A pool robot of 10.4 kg runs on two endless tracks, each round two wheels 310 mm apart, of which only the rear one is driven. The wheels' rims are 159 mm across and lie 5 to 37.5 mm out from the hull's side; each has 46 grooves, 4.3 mm deep, 7.5 mm wide at the rim and 6 mm at the floor, closed at 16 mm from the hull and open outward, and fixed rails lie 74.3 mm above and below the axles. Between the wheels a side panel, which begins 34.5 mm out from the hull's side, reaches 77.2 mm above and below the axles. The running surface must be 87 mm from the axles, the track has to pass 21 N on to the front wheel and take 74 N at peak from the rear one, and it must not walk off sideways on wet tiles or in chlorinated water, with no tensioner available; 40,000 are needed a year.

With no tensioner, the track itself must supply the tension. It is pressed in EPDM of 80 Shore A, 1.1% shorter than its path. The 4 × 38.5 mm band then pulls with about 17 N in each run (10 N/mm² × 154 mm² × 0.011), enough to keep both runs taut while 21 N goes to the front wheel. At the 74 N peak the slack run loses its tension, so tooth jump has to be tested.

The inside has 102 places at 11 mm pitch. Two in three carry a drive tooth, 4 mm high, with flanks of 10 degrees, too steep to ride out easily. It clears the fixed rails by 1.2 mm, and ends 1 mm short of the side panel.

Every third place has a lug instead, which runs behind the wheel's rim with 0.5 mm of play and stops the track walking outward. The closed ends of the grooves stop it walking inward.

Cross cleats, 3.5 mm high, bring the running surface to 87 mm. They slope away over the outer 14 mm.

The model, in FreeCAD:

```python
"""Track. The ends of the wheels' grooves keep it from walking inward, and lugs behind the wheels, in the place of every third tooth, from walking off."""

import math
import FreeCAD as App
import Part
from FreeCAD import Vector

AXLE_X, AXLE_Z = 155, 87
TRACK_FROM, TRACK_TO, TRACK_BEVEL, TRACK_BAND = 1, 39.5, 14, 4  # 80 Shore A
RIM_R = 79.5
RIM_FROM = 5
RUN_TEETH, WHEEL_TEETH = 28, 46  # track teeth along one straight run, and round a wheel
TRACK_X = AXLE_X - 3  # the track is stretched by 1.1% over the wheels; it is drawn as short as it is moulded
PITCH_R = RIM_R + TRACK_BAND / 2
TRACK_PITCH = (2 * TRACK_X + math.pi * PITCH_R) / (RUN_TEETH + WHEEL_TEETH / 2)
CLEAT_FOOT, CLEAT_TOP, LUG_EVERY = 8, 6.6, 3
TOOTH_FOOT, TOOTH_TOP, TOOTH_H, TOOTH_FROM, TOOTH_TO, TRACK_PLAY = 7, 5.6, 4, 16.5, 33.5, 0.5  # flanks of 10 degrees, too steep to ride out of their grooves


def turned(x, angle):
    return App.Placement(Vector(x, 0, 0), App.Rotation(Vector(0, 0, 1), angle))


def track_places():
    """A place for each tooth of the track, at one pitch all round, on the line of the axles, with y pointing outward."""
    along = [(k - RUN_TEETH / 2) * TRACK_PITCH for k in range(RUN_TEETH + WHEEL_TEETH // 2)]
    half = [turned(-min(max(s, -TRACK_X), TRACK_X), math.degrees(math.copysign(max(abs(s) - TRACK_X, 0), s) / PITCH_R)) for s in along]
    return [turn * place for turn in (turned(0, 0), turned(0, 180)) for place in half]


def trapezium(y0, w0, y1, w1, z):
    points = [Vector(-w0 / 2, y0, z), Vector(w0 / 2, y0, z), Vector(w1 / 2, y1, z), Vector(-w1 / 2, y1, z)][::1 if y1 > y0 else -1]
    return Part.makePolygon(points + points[:1])


def slot(r):
    """A solid round both axles, as high as the track is wide."""
    x, z = TRACK_X, TRACK_FROM
    outline = Part.Wire([
        Part.LineSegment(Vector(-x, -r, z), Vector(x, -r, z)).toShape(),
        Part.Arc(Vector(x, -r, z), Vector(x + r, 0, z), Vector(x, r, z)).toShape(),
        Part.LineSegment(Vector(x, r, z), Vector(-x, r, z)).toShape(),
        Part.Arc(Vector(-x, r, z), Vector(-x - r, 0, z), Vector(-x, -r, z)).toShape(),
    ])
    return Part.Face(outline).extrude(Vector(0, 0, TRACK_TO - TRACK_FROM))


back = RIM_R + TRACK_BAND
sections = [(TRACK_FROM, AXLE_Z - 1.5), (TRACK_FROM + 1.5, AXLE_Z), (TRACK_TO - TRACK_BEVEL, AXLE_Z), (TRACK_TO, back + 0.3)]
cleat = Part.makeLoft([trapezium(back - 1, CLEAT_FOOT, top, CLEAT_TOP, z) for z, top in sections], True, True)
tooth, lug = (
    Part.Face(trapezium(RIM_R + 0.5, TOOTH_FOOT + 0.2, RIM_R - TOOTH_H, TOOTH_TOP, z0)).extrude(Vector(0, 0, z1 - z0))
    for z0, z1 in ((TOOTH_FROM, TOOTH_TO), (TRACK_FROM, RIM_FROM - TRACK_PLAY))
)
track = slot(back).cut(slot(RIM_R))
features = [feature.transformed(place.toMatrix()) for k, place in enumerate(track_places()) for feature in (cleat, tooth if k % LUG_EVERY else lug)]

result = track.fuse(features).removeSplitter()
Part.show(result)
```
